Job: close the inner end of a robot's hollow beam, carry one edge of the shelf under its drive motor, and hold a travel buffer. Datum: the beam's end face (x = 0, away from the beam positive), its rail face (y = 0) and mid-height (z = 0).

- Beam end: y = -48 to 0, z = ±55; M6 threads at y = -6 and -42, z = ±49.
- Both strands of a 15 mm belt pass through, centred at y = -6, z = 0; their backs are 34 mm apart.
- The shelf's underside is at z = 9, from x = 10 outward. M5 screws come down through it at x = 16, y = -34 and 22.
- Buffer: 18 mm across, M5 stud, at y = 21, z = 0, facing the beam. It passes on 2.4 kN.
- Sheet covers are fixed with M4 at x = 5: one screw at the top at y = -24, and two at the rear at y = 30, z = ±45.

Yearly need: 300.

One milled 6061 piece does all three jobs and saves a separate shelf bracket. The wall is 10 mm thick, 78 mm wide and 110 mm high, reaching out to y = 30 for the buffer and the rear cover.

A 38 x 32 mm window lets the belt through, with 2 mm beside each strand's back. From the wall a ledge stands out 12 mm, its top at z = 9. The window cuts it into two stubs, joined by a 6 mm strip below, and each stub takes one M5 shelf screw. The outer stub also backs the buffer's thread, so that thread sits in 22 mm of metal.

The buffer pulls the plate away from the beam. At the near screws the moment is 2,400 x 27 = 65 Nm; with window and counterbores removed the stress is about 70 MPa. The M6 heads are sunk 6.5 mm. The M4 and M5 edge threads are cut in a jig after the two milling set-ups.

The part in FreeCAD (millimetres):

```python
"""Root plate. The beam's end face lies at x = -56 here, not at 0; y and z are the brief's."""

import FreeCAD as App
import Part
from FreeCAD import Vector

UP = Vector(0, 0, 1)
LEFT = Vector(-1, 0, 0)
RIGHT = Vector(1, 0, 0)
BACK = Vector(0, 1, 0)
PITCH = {3: 0.5, 4: 0.7, 5: 0.8, 6: 1, 8: 1.25, 10: 1.5, 12: 1.75}
CORE = {3: 2.5, 4: 3.3, 5: 4.2, 6: 5, 8: 6.8, 10: 8.5}
CLEAR = {3: 3.4, 4: 4.5, 5: 5.5, 6: 6.6, 8: 9, 10: 11, 12: 13.5}
SINK = {4: 8, 5: 9.5, 6: 11, 8: 14.5}
BEAM_H = 110
BEAM_D = 48
BEAM_ROOT = -56
PORT_IN = 6
X_MOTOR_Y = -6
PLATE_T = 10
PLATE_BACK = 30
LEDGE = 12
LEDGE_H = 31
SHELF_Z = 9
ROOT_BUFFER_AT = (21, 0)


def facing(out, *points):
    return [(Vector(*p), out) for p in points]


def pair(span, middle=0):
    return middle - span / 2, middle + span / 2


PORTS = [(y, z) for y in (-PORT_IN, PORT_IN - BEAM_D) for z in pair(BEAM_H - 2 * PORT_IN)]
ROOT_HOLES = facing(RIGHT, *[(BEAM_ROOT + PLATE_T + LEDGE, y, z) for y, z in PORTS])
ROOT_BUFFER = facing(LEFT, (BEAM_ROOT, *ROOT_BUFFER_AT))
LEDGE_HOLES = facing(UP, *[(BEAM_ROOT + PLATE_T + LEDGE / 2, y, SHELF_Z) for y in pair(56, X_MOTOR_Y)])
COVER_HOLES = facing(UP, (BEAM_ROOT + PLATE_T / 2, -BEAM_D / 2, BEAM_H / 2))
BACK_HOLES = facing(BACK, *[(BEAM_ROOT + PLATE_T / 2, PLATE_BACK, z) for z in pair(90)])


def slab(x, y, z, r=0):
    """A box between the given limits, its edges along x rounded by r."""
    box = Part.makeBox(x[1] - x[0], y[1] - y[0], z[1] - z[0], Vector(x[0], y[0], z[0]))
    if r:
        box = box.makeFillet(r, [e for e in box.Edges if e.BoundBox.XLength > 1])
    return box


def plain(part, d, places, depth):
    for point, out in places:
        part = part.cut(Part.makeCylinder(d / 2, depth, point, out * -1))
    return part


def cleared(part, m, places, depth, sunk=0):
    part = plain(part, CLEAR[m], places, depth)
    if sunk:
        part = plain(part, SINK[m], places, sunk)
    return part


def tapped(part, m, places, depth):
    """A blind thread, drilled three pitches deeper."""
    part = plain(part, m, places, depth)
    return plain(part, CORE[m], places, depth + 3 * PITCH[m])


def make_root_plate():
    thickness = (BEAM_ROOT, BEAM_ROOT + PLATE_T + LEDGE)
    part = slab(thickness, (-BEAM_D, PLATE_BACK), pair(BEAM_H), 2)
    part = part.cut(slab(thickness, pair(38, X_MOTOR_Y), pair(32), 6))  # both strands of the belt pass here
    part = part.cut(slab((BEAM_ROOT + PLATE_T, 0), (-BEAM_D, PLATE_BACK), (SHELF_Z, BEAM_H / 2)))
    part = part.cut(slab((BEAM_ROOT + PLATE_T, 0), (-BEAM_D, PLATE_BACK), (-BEAM_H / 2, SHELF_Z - LEDGE_H)))
    part = cleared(part, 6, ROOT_HOLES, PLATE_T + LEDGE, LEDGE + 6.5)
    part = tapped(part, 5, LEDGE_HOLES, 12)
    part = tapped(part, 5, ROOT_BUFFER, 7.5)
    part = tapped(part, 4, COVER_HOLES + BACK_HOLES, 8)
    return part.removeSplitter()


result = make_root_plate()
Part.show(result)
```
